- Job: carry the levelling feet of a bench instrument whose housing is only 2 mm steel sheet. Each bar holds two feet.
- Datum: the bar's centre, x across it, y along it.
- Feet: M8 studs at y = ±196, x = 0, screwed in from below.
- The rear bar fits between two side walls, 426 mm apart inside, and joins them. The front bar lies on the 2 mm floor.
- Above the rear bar are two screws with 7 mm heads, at (15, −183) and (15, 201). They are fitted and driven from below, after the bar is in.
- Load: 46 kg in all. On an uneven bench two feet may carry everything, 226 N each.
- Dry laboratory. 600 a year; one kind should serve both places.

The sheet is too thin to hold an M8 stud, so the bar supplies the thread. I take 8 mm mild steel: one diameter of thread, and it welds to the housing. In the rear bar the feet stand 17 mm from the side walls, so the moment there is 226 N x 17 mm = 3.8 N·m. On the 41 x 8 mm left beside a 9 mm hole that makes about 9 MPa. Thread depth sets the thickness, not strength.

The blank is a plain rectangle of 50 x 426 mm, laser cut, with the two M8 holes tapped afterwards. It needs no bends. Two 9 mm holes let the 7 mm screw heads and the driver through. In the front bar they do nothing, but both bars stay the same piece.

CAD program (CadQuery, mm):

```python
"""Foot bar."""

import cadquery as cq

SHEET = 2
LOCATING_BOLTS = [(410, -198), (410, 186), (70, -6)]
PLINTH_Y = (-230, 200)

FOOT_BAR_W, FOOT_BAR_T, FOOT_BAR_L = 50, 8, PLINTH_Y[1] - PLINTH_Y[0] - 2 * SHEET
FOOT_BAR_Y, FOOT_PITCH = sum(PLINTH_Y) / 2, 392
FOOT_BAR_X = 395

bar = (
    cq.Workplane("XY")
    .box(FOOT_BAR_W, FOOT_BAR_L, FOOT_BAR_T, centered=(True, True, False))
    .faces(">Z")
    .workplane(origin=(0, 0, 0))
    .pushPoints([(0, -FOOT_PITCH / 2), (0, FOOT_PITCH / 2)])
    .hole(8)  # M8
    .pushPoints([(x - FOOT_BAR_X, y - FOOT_BAR_Y) for x, y in LOCATING_BOLTS[:2]])
    .hole(9)  # for the driver
)

result = bar
```
